A warehouse vehicle has a vacuum-formed ABS shell, and its charging port sits some way inside. This part closes the gap between the two. Datum: the vehicle's vertical axis and the floor, mm.

- Shell opening: 82 wide, 86 tall, corners 10, centred at z 263.
- Shell's inner face: round, radius about 399.5 at that height, leaning in by 1°, and curling inward above z 278.
- Port's rim: x 378, 44 wide, 68 tall, corners 10, fixed to the chassis.
- The shell slides off rearward with this part on it, and must not catch on the port.
- The dock's head, 30 mm square, enters up to 3 mm aside and 10 mm high or low.
- Seen from outside, in the shell's colour.
- Yearly need: 1,500.

Formed with the shell, this hollow would lock on the forming plug, so it is a separate moulding, cemented in from behind. ABS bonds to the ABS shell and takes the same orange.

A flange runs 8 mm beyond the opening all round. Its front follows the shell's inner face, curl included, so that the cement film stays thin. The mould parts on that face.

The hollow starts at the size of the shell's opening, runs straight in to x 393, then narrows to 44 x 68, the size of the port's rim. It ends at x 379, 1 mm behind the rim. The two never touch, and the shell slides off freely. In the throat the dock's head has 7 mm of room on each side when centred, and still 4 mm when it enters 3 mm aside; 10 mm high or low leaves it 9 mm.

The flange is 2.5 mm thick and the straight part of the funnel 3 mm; the steep slopes at its sides thin to about 1.8 mm. Rounded corners where the funnel meets the flange help the plastic to flow.

CAD program (build123d, mm):

```python
"""Port recess. An undercut on the forming plug, so it is a moulding cemented in behind"""

import functools
import math
from build123d import *

def tan(degrees):
    return math.tan(math.radians(degrees))


LENGTH = 815
SKIRT_Z = 35
END_R, WALL, SHELL_DRAFT = LENGTH / 2, 4, 1
BROW_R = 75
BROW_Z = 352
PORT_Z, PORT_W, PORT_H, PORT_R, RECESS_W, RECESS_H = 263, 44, 68, 10, 82, 86
DRAFT = 1.5
PANEL_X = 366
MOULD_WALL = 2.5
MOULD_FILLET = 1.2
PORT_DEEP = 12


def tapered(outline, z0, z1, edge=0.0, draft=DRAFT):
    """The outline drawn from z0 to z1, narrowing by the draft, with its far edges rounded."""
    with BuildPart() as body:
        with BuildSketch(Plane.XY.offset(z0)):
            add(outline)
        extrude(amount=abs(z1 - z0), taper=draft)
        if edge:
            fillet(body.edges().group_by(Axis.Z)[-1], edge)
    return body.part if z1 > z0 else body.part.mirror(Plane.XY.offset(z0))


def strips(*corners, r=3):
    """Rounded rectangles, each x0, x1, y0, y1."""
    with BuildSketch() as outline:
        for x0, x1, y0, y1 in corners:
            with Locations(((x0 + x1) / 2, (y0 + y1) / 2)):
                RectangleRounded(abs(x1 - x0), abs(y1 - y0), r)
    return outline.sketch


def wall_in(z):
    """How far the drafted walls have leant in at height z."""
    return (z - SKIRT_Z) * tan(SHELL_DRAFT)


@functools.cache
def drum(inset):
    """The round body that gives both ends their curve and brow."""
    low, top = SKIRT_Z - 20 - inset, BROW_Z - inset
    with BuildPart() as body:
        with BuildSketch(Plane.XZ) as profile:
            Polygon((0, low), (END_R - inset - wall_in(low), low), (END_R - inset - wall_in(top), top), (0, top), align=None)
            fillet(profile.vertices().group_by(Axis.Y)[-1].sort_by(Axis.X)[-1], BROW_R - inset)
        revolve(axis=Axis.Z)
    return body.part.rotate(Axis.Z, 90)


def recess_outline(more=0):
    w, h = RECESS_W / 2 + more, RECESS_H / 2 + more
    return strips((-w, w, PORT_Z - h, PORT_Z + h), r=PORT_R + more)


def behind_flange(edges):
    """Those that lie clear of the face that is cemented to the shell."""
    return edges.filter_by(lambda e: drum(WALL + 1).is_inside(e @ 0.5))


THROAT_X, RECESS_X, RECESS_FLANGE = PANEL_X + PORT_DEEP + 1, 393, 8


def recess_form(more):
    """The hollow that leads the charger's head to the port, grown by a wall."""
    with BuildPart() as hollow:
        with BuildSketch(Plane.YZ.offset(THROAT_X)):
            with Locations((0, PORT_Z)):
                RectangleRounded(PORT_W + 2 * more, PORT_H + 2 * more, PORT_R + more)
        with BuildSketch(Plane.YZ.offset(RECESS_X)):
            add(recess_outline(more))
        with BuildSketch(Plane.YZ.offset(END_R)):
            add(recess_outline(more + 0.5))
        loft(ruled=True)
        fillet(hollow.edges().filter_by_position(Axis.X, RECESS_X - 1, RECESS_X + 1), MOULD_FILLET + more)
    return hollow.part


with BuildPart() as recess:
    add(Plane.YZ * tapered(recess_outline(RECESS_FLANGE), END_R, PANEL_X, draft=1))
    add(drum(WALL + MOULD_WALL), mode=Mode.SUBTRACT)
    add(recess_form(MOULD_WALL + 0.5))
    fillet(behind_flange(recess.edges(Select.NEW)), MOULD_FILLET)
    add(drum(WALL), mode=Mode.INTERSECT)
    add(recess_form(0), mode=Mode.SUBTRACT)

result = recess.part
```
